A satellite's momentum wheel is bolted to an upright plate, and two brackets behind that plate, 96 mm apart, must hold it square on a horizontal deck. Take the plate's rear face and the deck's top as datums: M4 screws come through the plate 22 and 114 mm up, others come up through the deck 10 and 58 mm behind the plate, and a wall stands 70 mm behind it. Wheel and plate together are taken as 2 kg with the wheel's axis 74 mm up, and at 24 g the launch puts 235 N on each bracket at that height; the yearly need is two.

With 235 N at 74 mm the moment is 17.4 N m, and the two deck screws, 48 mm apart, take 360 N each. That is little for M4, so stiffness and room for the threads set the shape.

A triangle is the direct way to hold an upright plate. It stands 124 mm high, to reach past the upper screw, and 66 mm long, which leaves 4 mm to the wall. I mill it from 10 mm 6061 plate, so each tapped hole in the edges has 3 mm of metal on either side.

A triangular window takes out the middle. The limb along the deck is left 16 mm deep and the one along the plate 18 mm, because the drilled holes run up to 12.4 and 13.9 mm into them. Both brackets are the same piece, flat on both sides, and one jig taps them.

CAD program (CadQuery, mm):

```python
"""Wheel gusset, drawn lying flat: x runs back from the plate's rear face, y up from the deck's top, and z = 0 is the middle of its thickness."""

from math import radians, tan
import cadquery as cq

PITCH = {2.5: 0.45, 3: 0.5, 4: 0.7, 5: 0.8, 6: 1, 8: 1.25, 10: 1, 12: 1}  # M10 and M12 are fine threads
GRID = 48
GUSSET_T = 10
GUSSET_H = 124
GUSSET_L = 66
GUSSET_NOSE = 10
GUSSET_LEVELS = (22, 114)


def tap_drill(d):
    return round(d - PITCH[d] + 0.001, 2 if d < 3 else 1)


def pilot_depth(d, depth):
    return depth + 2 * PITCH[d]


def drill_point(d):
    return d / 2 / tan(radians(59))


def tapped(d, depth):
    """What the drill and tap take out, going in along +y from the origin."""
    r, core, end = d / 2, tap_drill(d), pilot_depth(d, depth)
    wall = [(r, -1), (r, depth), (core / 2, depth), (core / 2, end), (0, end + drill_point(core))]
    return cq.Workplane("XY").polyline([(0, -1)] + wall).close().revolve(360, (0, 0), (0, 1))


shape = (
    cq.Workplane("XY")
    .polyline([(0, 0), (GUSSET_L, 0), (GUSSET_L, 18), (20, GUSSET_H), (0, GUSSET_H)])
    .close()
    .extrude(GUSSET_T / 2, both=True)
    .edges(cq.selectors.BoxSelector((19, 17, -1), (GUSSET_L + 1, GUSSET_H + 1, 1)))
    .fillet(6)
)
window = (
    cq.Workplane("XY")
    .polyline([(18, 16), (56, 16), (18, 100)])
    .close()
    .extrude(GUSSET_T / 2, both=True)
    .edges("|Z")
    .fillet(6)
)
gusset = shape.cut(window)

# deck
deck_hole = tapped(4, 10)
for k in (0, 1):
    gusset = gusset.cut(deck_hole.translate((GUSSET_NOSE + k * GRID, 0, 0)))

# wheel plate
plate_hole = tapped(4, 11.5).rotate((0, 0, 0), (0, 0, 1), -90)
for y in GUSSET_LEVELS:
    gusset = gusset.cut(plate_hole.translate((0, y, 0)))

result = gusset
```
